Two of these outer races carry a pedal's body on its balls, one facing each way, so 400,000 are needed a year. From the plane of the ball row, each must sit in a 16.00 mm bore in aluminium against a shoulder 2.4 mm behind, where the bore drops to 13, and guide 14 balls of 2.381 mm on an 11.6 circle that bear at 30 degrees to that plane, toward the shoulder. A spindle 9.2 mm across passes through, and the row bears up to about 1,000 N radially, in grease.

The balls need a hard, true track and the aluminium needs a broad seat. The cup is therefore cold formed from 16MnCr5, case hardened, and ground on race and outside.

- **Fit:** 16.04 outside gives 0.04 of press in the bore. A 0.3 radius on the back edge leads it in.
- **Back:** it is flat and covers the shoulder, so thrust goes into the body over a ring 1.2 wide. It is 1.15 thick behind the race.
- **Race:** a corner radius of 1.3 against the ball's 1.19, with its centre offset so that contact falls at 30 degrees.
- **Hole:** 10.4 clears the spindle by 0.6 all round.

The mouth is a plain cylinder, so punch and grinding wheel both reach the race from one side.

The model, in OpenSCAD:

```openscad
// Cup. The ball row lies at z = 0, the mouth opens upward.

$fn = 96;

BALL_D = 2.381;
BALL_CIRCLE_R = 5.8;
RACE_R = 1.3;
CONTACT = 30;  // the balls bear at this angle to their row's plane
// a race's centre lies across the ball's from where they touch
RACE_OUT = (RACE_R - BALL_D / 2) * cos(CONTACT);
RACE_BACK = (RACE_R - BALL_D / 2) * sin(CONTACT);
TRACK_R = BALL_CIRCLE_R - RACE_OUT + RACE_R;
RACE_END = RACE_R - RACE_BACK;
CUP_SEAT_D = 16;
CUP_FIT = 0.04;
CUP_RIM = 2;
CUP_BACK = 2.4;
CUP_HOLE = 10.4;
CUP_EDGE = 0.3;

outside = (CUP_SEAT_D + CUP_FIT) / 2;

// Points of a quarter arc about c, from angle a to angle b
function quarter(c, r, a, b) =
    let (n = $fn / 4)
    [for (i = [0 : n]) let (t = a + (b - a) * i / n) c + r * [cos(t), sin(t)]];

module cup() {
    rotate_extrude()
        polygon(concat(
            [[CUP_HOLE / 2, -CUP_BACK]],
            quarter([outside - CUP_EDGE, CUP_EDGE - CUP_BACK], CUP_EDGE, -90, 0),
            [[outside, CUP_RIM], [TRACK_R, CUP_RIM]],
            quarter([TRACK_R - RACE_R, RACE_BACK], RACE_R, 0, -90),
            [[CUP_HOLE / 2, -RACE_END]]
        ));
}

cup();
```
